At the nose of a toy robot's track a free wheel turns the track back and keeps it from wandering sideways. The track's links have a pitch of 12.7 mm and 3 mm hinge bars, with 5.2 mm free between their lugs; their plates begin 2.6 mm outside the hinge line. The wheel's axis lies 19.4 mm above the floor, and the tread's outer face 4.4 mm outside the hinge line. The wheel is pushed on a cross axle, 4.7 mm over the tips with 1.8 mm arms, which turns with it and ends 3.3 mm outside the track's middle plane; a spacer's face stands 4.1 mm inside that plane. It may carry the robot's whole 3.7 N at some 250 rpm, on dusty floors. Yearly need: 100,000.

An axis 19.4 mm up, less 4.4 mm for the tread, leaves 15.0 mm to the hinge line. Seven bars of 12.7 mm pitch lie on a circle of 14.6 mm radius, eight on one of 16.6 mm, so I cut seven notches at 14.6 mm, 3.2 mm wide at the bar and flared outward. A bar at the wheel's lowest point is then 0.4 mm higher than those along the floor, which does no harm. Between notches the plates pass 15.8 mm from the axis; an outside diameter of 31 mm clears them by 0.3 mm.

The rim does the guiding. At 4.2 mm wide it runs between the lugs with 0.5 mm on each side, and its teeth taper toward their tips to find their way in.

The load is small, so ABS will do. A 2 mm web joins the rim to a 7.4 mm hub, which keeps the sections thin for moulding. The hub is 7.8 mm long: it just clears the spacer, and 7.2 mm of it sits on the axle. The mould parts in the middle of the flange, with draft both ways.

CAD program (CadQuery, mm):

```python
"""Idler. The small sprocket in the track's nose. It runs between the links' lugs, and so guides the track both ways."""

from math import pi, radians, sin, tan
import cadquery as cq

M = 8  # one module of the grid
BEAM_W, BEAM_T = 7.4, 7.8
HOLE = 4.9
PLAY, GRIP = 0.2, 0.04  # of what turns and of what is pushed together; for the cross grips, the moulds are matched to 0.01 a piece
AXLE_D = HOLE - PLAY
CROSS_D, CROSS_FREE, CROSS_ARM = AXLE_D - GRIP, AXLE_D + GRIP, 1.84  # a cross hole is oval, so that its wall springs: 10 to 20 N push an axle in
DRAFT = 0.6
TRACK_PITCH = 12.7
TRACK_BAR = 3
FLANGE_W = 4.2
IDLER_NOTCHES, IDLER_D, IDLER_WEB = 7, 31, 2
IDLER_R = TRACK_PITCH / 2 / sin(pi / IDLER_NOTCHES)


def lean(height):
    """How far a drafted wall has moved at a height from the middle."""
    return height * tan(radians(DRAFT))


def cross_bar(d):
    """The lower half of one bar of a cross hole, along y, tightest at the hole's middle."""
    end = cq.Workplane("XY", origin=(0, 0, -M / 2))
    sides = end.rect(CROSS_ARM + 2 * lean(M / 2), M).extrude(M / 2, taper=DRAFT)
    return end.circle(d / 2 + lean(M / 2)).extrude(M / 2, taper=DRAFT).intersect(sides)


def track_notch(pitch_r):
    """The lower half of a notch for one of the track's bars."""
    half = FLANGE_W / 2
    end = cq.Workplane("XY", origin=(pitch_r, 0, -half))
    mouth = (
        end.polyline([(-0.6, -1.45), (2, -2.6), (2, 2.6), (-0.6, 1.45)])
        .close()
        .offset2D(lean(half), "intersection")
        .extrude(half, taper=DRAFT)
    )
    return end.circle(TRACK_BAR / 2 + 0.1 + lean(half)).extrude(half, taper=DRAFT).union(mouth)


web_r = IDLER_R - 3.2
half = FLANGE_W / 2

# the lower half: flange, web and barrel in one profile
piece = (
    cq.Workplane("XZ")
    .polyline([
        (0, 0),
        (IDLER_D / 2, 0),
        (IDLER_D / 2 - lean(half), -half),
        (web_r + lean(half), -half),
        (web_r + lean(IDLER_WEB / 2), -IDLER_WEB / 2),
        (BEAM_W / 2 - lean(IDLER_WEB / 2), -IDLER_WEB / 2),
        (BEAM_W / 2 - lean(BEAM_T / 2), -BEAM_T / 2),
        (0, -BEAM_T / 2),
    ])
    .close()
    .revolve(360, (0, 0, 0), (0, 1, 0))
)

notch = track_notch(IDLER_R)
for i in range(IDLER_NOTCHES):
    piece = piece.cut(notch.rotate((0, 0, 0), (0, 0, 1), i * 360 / IDLER_NOTCHES))

bevel = (  # the teeth are tapered, to find their way between a link's lugs
    cq.Workplane("XZ")
    .polyline([
        (IDLER_R - 1, -half - 0.1),
        (IDLER_D / 2 + 0.1, -half + 0.5),
        (IDLER_D / 2 + 0.1, -half - 0.1),
    ])
    .close()
    .revolve(360, (0, 0, 0), (0, 1, 0))
)
piece = piece.cut(bevel)

# the cross hole grips the axle along y, and is clear of it along x
piece = piece.cut(cross_bar(CROSS_D))
piece = piece.cut(cross_bar(CROSS_FREE).rotate((0, 0, 0), (0, 0, 1), 90))

result = piece.mirror("XY", union=True)
```
